This part lifts a robot's base 95 mm above its column and lets accessory cables out at the side. Heights count from the column's top, angles from X.

Below, the column head has four M8 threads on a 102 mm circle at 45°, 135°, 225° and 315°, 10 mm deep, and two 6 mm dowels on that circle at 0° and 180°, standing 8 mm proud. Above, the base has a 122 mm recess with 3.35 mm of free depth, M6 screws that enter by 10 mm, every 60° on a 138 mm circle from −67°, and 6.03 mm round holes for 6 mm dowels at −37° and 143°. Four covers, 48 × 30 mm, close the cable outlets at 0°, 90°, 180° and 270°, centred at 47 mm height and seated 81 mm from the axis; each has two M3 screws 36 mm apart. The tipping moment is 270 N m at most, and 800 are made yearly.

Two bolt circles, dowels and a round recess on one axis suit a turned body. I turn it from 6061-T6 bar to 171 mm with an 80 mm bore, then mill the rest and anodise it black. A 3 mm spigot, 121.9 mm across, enters the base's recess with 0.1 mm of play; the upper dowels, with 0.03 mm, centre the base.

The M8 screws can't come from outside, so they drop through 15 mm wells from the top onto seats at 50 mm height. M8 × 60 screws then fill the column's 10 mm threads. If one took all the moment about the far edge, it would carry 270 / (0.0855 + 0.051) = 2 kN.

One lower dowel has a round hole and the other an 8 mm slot, so a small error in their spacing can't jam the joint. The upper dowels are pressed in. The base's holes for them are both round, so spacer and base must each keep their 138 mm spacing to ±0.015 mm, or that joint can jam.

Four flats, 30.4 mm high, seat the covers and keep them from turning. Behind each, a 20 mm hole runs into the bore. The M6 threads are 12 mm deep and end above the outlets.

The model, in build123d:

```python
"""Spacer."""

import math
from build123d import *

DOWEL_PLAY = 0.03
DOWEL_PRESS = 0.02
PITCH = {2: 0.4, 2.5: 0.45, 3: 0.5, 4: 0.7, 6: 1, 8: 1.25, 12: 1.75}
TAP_DRILL = {2: 1.6, 2.5: 2.05, 3: 2.5, 4: 3.3, 6: 5, 8: 6.8, 12: 10.2}
CLEAR = {2: 2.4, 2.5: 2.9, 3: 3.4, 4: 4.5, 6: 6.6, 8: 9}
M3_THREAD = 7
STAND_DOWEL_D, STAND_DOWEL_LENGTH = 6, 16  # two under the base and two under the spacer
BASE_PCD = 138
BASE_SCREWS = 6
BASE_PILOT = 122
SPACER_SPIGOT = 3
SPACER_D, SPACER_HEIGHT, SPACER_BORE, SPACER_PCD, SPACER_SCREWS, SPACER_SEAT = 171, 95, 80, 102, 4, 50
HATCH_ANGLE = 67
HATCH_Z = 47
HATCH_FACE = 81
HATCH_SCREWS = 36
HATCH_WINDOW = 20
SPACER_THREAD, SPACER_WELL, SPACER_SLOT = 12, 15, 8
HATCH_FLAT = 30.4


def polar(r, angle, z=0):
    return Vector(r * math.cos(math.radians(angle)), r * math.sin(math.radians(angle)), z)


def circle_of(pcd, count, start=0):
    """The (x, y) of holes on a bolt circle."""
    return [(p.X, p.Y) for p in (polar(pcd / 2, start + 360 * k / count) for k in range(count))]


def disc(d, z0, z1, mode=Mode.ADD):
    with Locations((0, 0, (z0 + z1) / 2)):
        Cylinder(d / 2, abs(z1 - z0), mode=mode)


def bore(d, z0, z1):
    disc(d, z0, z1, Mode.SUBTRACT)


def drilled_depth(m, thread):
    return thread + round(4 * PITCH[m] * 2) / 2


def tapped(m, z, thread, way=-1, drilled=None):
    """A blind thread from the face at z, with its deeper tap hole."""
    bore(m, z - way * 0.1, z + way * thread)
    bore(TAP_DRILL[m], z, z + way * (drilled or drilled_depth(m, thread)))


def chamfered(corners):
    """A half section as (diameter, z) from corners (diameter, z) or (diameter, z, chamfer)."""
    out = []
    for before, (d, z, *size), after in zip(corners[-1:] + corners, corners, corners[1:] + corners[:1]):
        for other in (before, after) if size else ():
            far = math.hypot((other[0] - d) / 2, other[1] - z)
            out.append((d + (other[0] - d) * size[0] / far, z + (other[1] - z) * size[0] / far))
        if not size:
            out.append((d, z))
    return out


def half_section(corners):
    """The sketch that a round piece is revolved from."""
    return Plane.XZ * Face(Wire.make_polygon([(d / 2, z) for d, z in chamfered(corners)]))


BASE_DOWELS = circle_of(BASE_PCD, 2, 30)
HEAD_DOWELS = circle_of(SPACER_PCD, 2, HATCH_ANGLE)
SPACER_SECTION = [(SPACER_BORE, 0, 1), (SPACER_D, 0, 1), (SPACER_D, SPACER_HEIGHT, 1), (BASE_PILOT - 0.1, SPACER_HEIGHT),
                  (BASE_PILOT - 0.1, SPACER_HEIGHT + SPACER_SPIGOT, 0.8), (SPACER_BORE, SPACER_HEIGHT + SPACER_SPIGOT, 1)]
HATCH_PLACES = [Rot(0, 0, 90 * k) * Location(Plane.YZ.offset(HATCH_FACE)) * Pos(0, HATCH_Z) for k in range(4)]
SPACER_THREADS, SPACER_HOLES = circle_of(BASE_PCD, BASE_SCREWS, -HATCH_ANGLE), circle_of(SPACER_PCD, SPACER_SCREWS, 45)
SPACER_DOWELS, SPACER_SOCKETS = ([tuple(Vector(spot).rotate(Axis.Z, -HATCH_ANGLE))[:2] for spot in spots] for spots in (BASE_DOWELS, HEAD_DOWELS))


def spacer_slot():
    with BuildSketch() as slot:
        with Locations(SPACER_SOCKETS[1]):
            SlotOverall(SPACER_SLOT, STAND_DOWEL_D + DOWEL_PLAY)
    return slot.sketch


with BuildPart() as spacer:
    revolve(half_section(SPACER_SECTION), Axis.Z)
    with Locations(*SPACER_THREADS):
        tapped(6, SPACER_HEIGHT, SPACER_THREAD)
    with Locations(*SPACER_HOLES):
        bore(CLEAR[8], 0, SPACER_SEAT)
        bore(SPACER_WELL, SPACER_SEAT, SPACER_HEIGHT + SPACER_SPIGOT)
    with Locations(*SPACER_DOWELS):
        bore(STAND_DOWEL_D - DOWEL_PRESS, SPACER_HEIGHT, SPACER_HEIGHT - STAND_DOWEL_LENGTH / 2 - 1)
    with Locations(SPACER_SOCKETS[0]):  # a hole and a slot for the column's dowels
        bore(STAND_DOWEL_D + DOWEL_PLAY, 0, STAND_DOWEL_LENGTH / 2 + 1)
    extrude(spacer_slot(), STAND_DOWEL_LENGTH / 2 + 1, mode=Mode.SUBTRACT)
    with Locations(*HATCH_PLACES):  # cable outlets behind the hatches
        Box(SPACER_D, HATCH_FLAT, 10, align=(Align.CENTER, Align.CENTER, Align.MIN), mode=Mode.SUBTRACT)
        bore(HATCH_WINDOW, 0, SPACER_BORE / 2 - HATCH_FACE - 3)
        with Locations(*circle_of(HATCH_SCREWS, 2)):
            tapped(3, 0, M3_THREAD)

result = spacer.part
```
